Please design the top cover of a four-wheel rover's frame, with its sides. It keeps dripping water off the electronics and is the face that customers see.

Datum: the top face, over the frame's centre; x toward the tail, z up.

- Frame: 306 wide, from x -188 to 188, its underside at z -105, with tabs at z -2 and M4 threads at x ±140 and ±164, y ±115. Two equipment rails clamp the deck there with 100 N of payload.
- Lid: covers x -171 to 136, y ±92, on foam, with M3 screws at x -100 and 80, y ±82.
- Through the opening: a connector housing from x -152 to -74, y ±38; a battery 140 x 124 at the centre; its strap, 70 long and 162 wide; and hand access to fuses from x 76.
- Side covers: one M4 screw each at x 161, z -22, on a face leaning 35° outward.
- Wheels: their hubs begin at y ±196.

End covers will follow your outline. 300 a year.

One sheet without seams is the surest roof over electronics, so top, flared sides and front skirts are all folded from 2 mm 5052-H32. It is laser cut, bent on 2 mm radii and powder coated. There are two folds a side.

At the tail the roof runs on 64 mm past the frame, and its edge goes straight across the middle at x 252. A notch in to x 142 would bare the frame's last 46 mm, 60 to 81 mm wide, and water could drip in at the end cover's joint. The end cover's designer is asked to tuck it under the sheet instead: its top at z -4 or lower, which leaves 2 mm of air, and its face no further back than x 241, so that drops fall clear of it.

The sides lean out at the 35° that the side covers need. Ahead of those covers a skirt folds back in toward the frame's foot. The widest point is 192 mm from the middle, 4 mm inside the hubs.

The opening is 280 x 146, from x -154 to 126. That passes the connector housing with 2 mm to spare and reaches the fuses. Making all of it wide enough for the strap would eat into the lid's foam seat, so only two notches go out to 166 mm.

The lid and side covers screw into clinch nuts, because 2 mm of aluminium is too thin for useful threads. The rails' screws pass through 4.5 mm holes, and the payload goes straight into the tabs.

CAD program (build123d, mm):

```python
"""Deck. Deck, flared sides and the skirts ahead of the side covers (fins), from one sheet.
z counts from the frame's underside here, so the top face, the brief's z 0, lies at z 105."""

import math
from build123d import *

SIDES = (-1, 1)
CLEAR = {3: 3.4, 4: 4.5, 5: 5.5, 8: 9}
CLINCH = {3: (4.2, 6.3, 1.5), 4: (5.4, 7.9, 2), 5: (6.4, 8.7, 2)}  # shank, body, height
SHEET, BEND_R = 2, 2
TUB_H = 103
DECK_Z, DECK_Y, DECK_FLARE = TUB_H + SHEET, 153.5, 35
DECK_NOSE = [(-210, 27), (-228, 37), (-228, 90), (-260, 112), (-260, DECK_Y)]
DECK_TAIL = [(245, DECK_Y), (252, 68)]  # straight across the middle, so that the sheet roofs the frame to its end and beyond
SKIRT_TAIL, SKIRT_KNEE, SKIRT_KNUCKLE = (236, 85.5), (-85, 50), (-189, 66)  # x and z on the flared side
SKIRT_FOOT, SKIRT_HEEL_X = (-137.5, 156.5, 2), -39.5
HATCH_OPENING = (-14, 280, 146)
HATCH_SCREWS = [(x, s * 82) for x in (-100, 80) for s in SIDES]
RAIL_Y = 115
RAIL_SCREW_X = (-164, -140, 140, 164)
FIN_SCREW = (161, 83)
STRAP_W = 70
STRAP_FOOT = 81


def tan(degrees):
    return math.tan(math.radians(degrees))


def flip(point, x=1, y=1):
    """The point, mirrored to that end and side."""
    point = Vector(point)
    return Vector(point.X * x, point.Y * y, point.Z)


def across(half):
    """An outline in (x, y) from its half on the +y side."""
    return [*half, *((x, -y) for x, y in reversed(half))]


def facing(point, way):
    """A place at the point with its z along the way."""
    return Plane(point, z_dir=way).location


def clipped(points, origin, way):
    """The polygon without what lies beyond origin along way."""
    kept = []
    for a, b in zip(points, points[1:] + points[:1]):
        over_a, over_b = round((a - origin).dot(way), 7), round((b - origin).dot(way), 7)
        if over_a <= 0:
            kept.append(a)
        if over_a * over_b < 0:
            kept.append(a + (b - a) * (over_a / (over_a - over_b)))
    return kept


def outward(points, a, b):
    """The way out of a flat polygon across the line from a to b."""
    way, edge = a - sum(points, Vector()) / len(points), (b - a).normalized()
    return (way - edge * way.dot(edge)).normalized()


def folded(base, normal, flanges, thickness=SHEET, radius=BEND_R, relief=0.5):
    """Bent sheet from the sharp corners of one skin; the metal lies behind the base's normal.
    A flange is (number of the panel it hangs on, corners), and its first two corners lie on the fold."""
    panels, normals, folds = [[Vector(p) for p in base]], [Vector(normal).normalized()], []
    for parent, corners in flanges:
        corners = [Vector(p) for p in corners]
        a, b, n = corners[0], corners[1], normals[parent]
        out, on = outward(panels[parent], a, b), -outward(corners, a, b)
        angle = math.atan2(-on.dot(n), on.dot(out))
        skin_r = radius + thickness if angle > 0 else -radius
        setback = skin_r * math.tan(angle / 2)
        panels[parent] = clipped(panels[parent], a - out * setback, out)
        panels.append(clipped(corners, a + on * setback, -on))
        normals.append(n * math.cos(angle) + out * math.sin(angle))
        folds.append((parent, a - out * setback, out, a + on * setback, on, angle, skin_r))
    with BuildPart() as sheet:
        extrude(Face(Wire.make_polygon(panels[0])), thickness, dir=-normals[0])
        for child, (parent, start, out, end, on, angle, skin_r) in enumerate(folds, 1):
            n = normals[parent]
            line = n.cross(out)
            spans = [[(p - at).dot(line) for p in panels[k] if abs((p - at).dot(way)) < 1e-5] for k, at, way in ((parent, start, out), (child, end, on))]
            a, b = start + line * (max(map(min, spans)) + relief), start + line * (min(map(max, spans)) - relief)
            section = Face(Wire.make_polygon([a, b, b - n * thickness, a - n * thickness]))
            add(Solid.revolve(section, abs(math.degrees(angle)), Axis(start - n * skin_r, line * math.copysign(1, angle))))
            extrude(Face(Wire.make_polygon(panels[child])), thickness, dir=-normals[child])
    return sheet.part


def facet(a, b, c, way):
    """The plane through three corners that looks along way."""
    normal = (Vector(b) - Vector(a)).cross(Vector(c) - Vector(a))
    return Plane(a, z_dir=normal if normal.dot(Vector(way)) > 0 else -normal)


def height_on(plane, x, z):
    """The point of a plane at that x and z."""
    o, n = plane.origin, plane.z_dir
    return Vector(x, o.Y - (n.X * (x - o.X) + n.Z * (z - o.Z)) / n.Y, z)


FLARE = Plane((0, DECK_Y, DECK_Z), x_dir=(1, 0, 0), z_dir=(0, 1, tan(DECK_FLARE)))
KNUCKLE, KNEE, SKIRT_END = (height_on(FLARE, *p) for p in (SKIRT_KNUCKLE, SKIRT_KNEE, SKIRT_TAIL))
SKIRT = facet(KNUCKLE, KNEE, SKIRT_FOOT, (0, 1, 0))
HEEL = height_on(SKIRT, SKIRT_HEEL_X, SKIRT_FOOT[2])


def fin_screw(side):
    return facing(flip(height_on(FLARE, *FIN_SCREW), y=side), flip(FLARE.z_dir, y=side))


RAIL_SCREWS = [(x, s * RAIL_Y) for s in SIDES for x in RAIL_SCREW_X]


def hatch_opening():
    """The battery's strap lifts straight out through its two notches."""
    with BuildSketch() as opening:
        with Locations((HATCH_OPENING[0], 0)):
            RectangleRounded(*HATCH_OPENING[1:], 3)
        RectangleRounded(STRAP_W + 4, 2 * STRAP_FOOT + 4, 3)
    return opening.face()


flanges = []
for side in SIDES:
    flanges.append((0, [flip(p, y=side) for p in ((*DECK_NOSE[-1], DECK_Z), (*DECK_TAIL[0], DECK_Z), SKIRT_END, KNEE, KNUCKLE)]))
    flanges.append((len(flanges), [flip(p, y=side) for p in (KNUCKLE, KNEE, HEEL, SKIRT_FOOT)]))
with BuildPart() as deck:
    add(folded([(x, y, DECK_Z) for x, y in across(DECK_NOSE + DECK_TAIL)], (0, 0, 1), flanges))
    with BuildSketch(Plane.XY.offset(DECK_Z)):
        add(hatch_opening())
        with Locations(*RAIL_SCREWS):
            Circle(CLEAR[4] / 2)
        with Locations(*HATCH_SCREWS):
            Circle(CLINCH[3][0] / 2)
    extrude(amount=-SHEET, mode=Mode.SUBTRACT)
    with Locations(*map(fin_screw, SIDES)):
        Hole(CLINCH[4][0] / 2, 2 * SHEET)

result = deck.part
```
